- Holds a servo's flange at a set distance from the plate that carries it, in a lamp arm's shoulder.
- From the plate's inner face to the flange: 10.5 mm. One spacer at each of four M3 screws, so eight a year.
- Screws stand 71 x 17 mm apart. The flange is 78 mm long and its holes are 4.2 mm; the servo case between them is 62 mm long and passes through a 63.2 mm window in the plate.
- The servo is shifted up to 0.6 mm on its screws at assembly, then clamped.
- Servo stall torque 2.4 N m, in either direction.
- The plate is clear acrylic, which must not be scratched or cracked.

Each spacer carries a screw's clamping force and a quarter of the servo's torque: 2.4 N m / (4 x 36.5 mm) = 16 N. The 16 N act sideways, and as the flange's holes are wider than the screws, only friction holds them. At a coefficient of 0.2 that takes 16 N / 0.2 = 80 N of clamping force. Tightened to 0.3 N m, beyond any drag of a lock nut, an M3 screw gives 0.3 N m / (0.2 x 3 mm) = 500 N, so the servo stays put even if creep takes half of it. On the 20 mm2 of the spacer's chamfered end that is 25 MPa, and acetal yields at about 65 MPa, so a plain ring of it does, turned and drilled from rod. The 1.2 N m usual for a steel M3 screw must not be used here: it would press with 2000 N, or 100 MPa, crush the spacer and perhaps crack the plate. Acetal is also soft enough not to mark the acrylic.

The outside diameter comes from the room round the hole. The screw stands 3.5 mm from the flange's end and 3.9 mm from the edge of the plate's window. At 7 mm across, the spacer reaches just to the flange's end and still lies wholly on the plate. Anything larger would hang over.

The bore is 3.4 mm, for easy passage of an M3 screw, and the length is the full 10.5 mm. All four should be cut at one setting, since a difference in length would tilt the servo's shaft.

CAD program (build123d, mm):

```python
"""Servo spacer."""

from types import SimpleNamespace as Sizes
from build123d import *

ACRYLIC = 6
EDGE_BREAK = 0.3
CLEAR = {2: 2.4, 2.5: 2.9, 3: 3.4, 4: 4.5, 5: 5.5}
LARGE = Sizes(length=62, width=29, nose=15.5, height=52, flange_z=42, flange=3, span=78, holes=(71, 17), hole=4.2, screw=3, play=1.2, boss=20, boss_z=53.5,
              spline=8, teeth=15, top=59, centre_screw=3, hub=13, horn_z=57, horn=4, horn_d=28, horn_holes=10, horn_screw=3, lead_z=7, inset=3.5)
POST_D = 7
DECK_HALF = 48.5
BAR_GAP = 26
BAR_Y = BAR_GAP / 2 + ACRYLIC  # a bar's outer face
FAR_SERVO_Y = BAR_Y + LARGE.horn_z + LARGE.horn
FAR_SPACER = DECK_HALF - (FAR_SERVO_Y - LARGE.flange_z)
UP = (Align.CENTER, Align.CENTER, Align.MIN)


def rims(part, d, *heights):
    return [e for e in part.edges().filter_by(GeomType.CIRCLE) if abs(2 * e.radius - d) < 1e-3 and any(abs(e.arc_center.Z - z) < 1e-3 for z in heights)]


d = POST_D
bore = CLEAR[3]
length = FAR_SPACER

with BuildPart() as part:
    Cylinder(d / 2, length, align=UP)
    Hole(bore / 2)
    chamfer(rims(part, d, length) + rims(part, bore, length), EDGE_BREAK)

result = part.part
```
